This is the rubber spring under the steering beam of a skateboard truck. It carries the beam, lets it tilt by up to 20° and pushes it back to centre.

It stands in a steel cup, 25.4 mm across inside at the floor with a 2.5 mm bend radius. Its upper end sits in a 25.2 mm seat in the beam. At the normal setting, cup floor and seat floor are 12.4 mm apart. A 9.5 mm kingpin passes through.

A second bushing above the beam shares the clamping. One turn of the nut is 1.06 mm, and both must still be tight with the nut backed off by a turn. Aim for about 0.4 Nm per degree from this one. A landing adds 300 N. Used outdoors; 60,000 a year, at low cost.

Polyurethane stands outdoor use and repeated squeezing. Poured polyurethane is dearer, so at low cost and this volume I injection mould it, at about 92A. Whether that gives 0.4 Nm per degree needs a test.

The free height is 13.2 mm, so the 12.4 mm gap squeezes it by 0.8. Backing the nut off one turn costs each bushing about 0.53 mm, and it stays tight.

It is a barrel of 24.6 mm diameter, which leaves 0.3 mm a side in the beam's seat. The sides taper by 1° toward the foot so that it leaves the mould. The foot's edge is rounded by 1.8 mm to clear the bend in the cup.

The bore is 9.8 mm at the foot, a running fit on the kingpin, and opens slightly upward for the core pin. A landing adds only 300 N / 390 mm² = 0.8 MPa.

The part in FreeCAD (millimetres):

```python
"""Lower bushing. A barrel, from the end that stands in the steel cup."""

from math import radians, tan
import FreeCAD as App
import Part
from FreeCAD import Vector

SOFT_DRAFT = 1
BUSHING_D = 24.6
LOWER_H = 13.2
BUSHING_BORE = 9.8
BUSHING_EDGE = 1.8
SOFT_SLOPE = tan(radians(SOFT_DRAFT))

r, bore, draft = BUSHING_D / 2, BUSHING_BORE / 2, LOWER_H * SOFT_SLOPE
barrel = Part.makeCone(r - draft, r, LOWER_H)
bottom_edges = [e for e in barrel.Edges if e.BoundBox.ZMax < 0.01]
barrel = barrel.makeFillet(BUSHING_EDGE, bottom_edges)
bushing = barrel.cut(Part.makeCone(bore, bore + draft, LOWER_H))

result = bushing
Part.show(result)
```
